- **Job:** the part of an omni wheel's roller that touches the floor. It drives the robot one way and rolls freely the other.
- **Datum:** the roller's axis and middle.
- **Wheel:** 100 mm across. Its axle lies 40.5 mm from the roller's axis, at right angles to it. Eighteen rollers in two rows share the rim at 20° steps, and it must roll without gaps.
- **Tube inside:** 5 mm across, 20 mm long, turning on a pin. It has four grooves, 1 mm wide and 4.5 mm across at the bottom, at 4 mm pitch about the middle. The tread must never slip on it.
- **Room:** pocket 20.4 mm long, with its floor 10 mm from the roller's axis. The next row lies 20 mm away along the axle.
- **Load:** up to 38 N, on hard, dry indoor floors.
- **Quantity:** 72,000 a year.

Grip on hard floors calls for rubber, and a tread that mustn't slip is best cured directly on its tube. I use natural rubber of 75 Shore A, transfer-moulded so that it fills the tube's four grooves. They run round the tube, so they hold the tread only lengthways. Against turning, the tube must be degreased and coated outside with a rubber-to-metal bonding agent before moulding; rubber that merely grips it could slip. If the tube sticks on its pin, the floor, at a friction of 0.8, turns the tread with 0.8 × 38 N × 9.5 mm = 289 N mm. That puts 0.4 MPa of shear on the bond, and a sound one bears several times as much.

- **Outline:** a barrel whose curve is the wheel's own 50 mm radius, so the rim stays round.
- **Length:** 19 mm. With its edges rounded to 0.5 mm it covers about 21° of rim, against the 20° needed; 18 mm would give 19.8° and leave a gap. The tube stands 0.5 mm out at each end, so the tube meets the pocket's walls and rubber doesn't rub.
- **Diameter:** 19 mm at the middle. That leaves at least 1 mm to the next row and 0.5 mm to the pocket's floor, with 7 mm of rubber over the tube.
- **Mould line:** it runs round the middle, where the roller meets the floor, so I sink it 0.15 mm to keep flash off the ground.
- Each end has a ring recess 0.6 mm deep.

The part in CadQuery (millimetres):

```python
"""Roller tread. A barrel whose outline lies on the wheel's circle. Its rubber fills the tube's grooves."""

from math import sqrt
import cadquery as cq

WHEEL_D = 100
ROLLER_D = 19
ROLLER_L = 19
ROLLER_RING_D = 10
ROLLER_RING_DEPTH = 0.6
ROLLER_EDGE_R = 0.5
SEAM_DEPTH = 0.15  # the mould line round a roller's middle; it is sunk, so that its flash stays off the floor
TUBE_D = 5
GROOVES, GROOVE_PITCH, GROOVE_W, GROOVE_D = 4, 4, 1, 4.5  # they key the tread to its tube
PIN_R = (WHEEL_D - ROLLER_D) / 2

end, ring = ROLLER_L / 2, ROLLER_L / 2 - ROLLER_RING_DEPTH
end_r = sqrt((WHEEL_D / 2) ** 2 - end ** 2) - PIN_R
section = (
    cq.Sketch()
    .arc((end_r, -end), (ROLLER_D / 2, 0), (end_r, end))
    .segment((ROLLER_RING_D / 2, end))
    .segment((ROLLER_RING_D / 2 - ROLLER_RING_DEPTH, ring))
    .segment((TUBE_D / 2, ring))
    .segment((TUBE_D / 2, -ring))
    .segment((ROLLER_RING_D / 2 - ROLLER_RING_DEPTH, -ring))
    .segment((ROLLER_RING_D / 2, -end))
    .close()
    .assemble()
    .vertices(">X")
    .fillet(ROLLER_EDGE_R)
    .reset()
    .push([(ROLLER_D / 2, 0)])
    .regularPolygon(SEAM_DEPTH, 4, mode="s")
    .reset()
    .push([(TUBE_D / 2, (i - (GROOVES - 1) / 2) * GROOVE_PITCH) for i in range(GROOVES)])
    .rect(TUBE_D - GROOVE_D, GROOVE_W)
    .reset()
    .clean()
)
tread = cq.Workplane("XZ").placeSketch(section).revolve(360, (0, 0, 0), (0, 1, 0))

result = tread
```
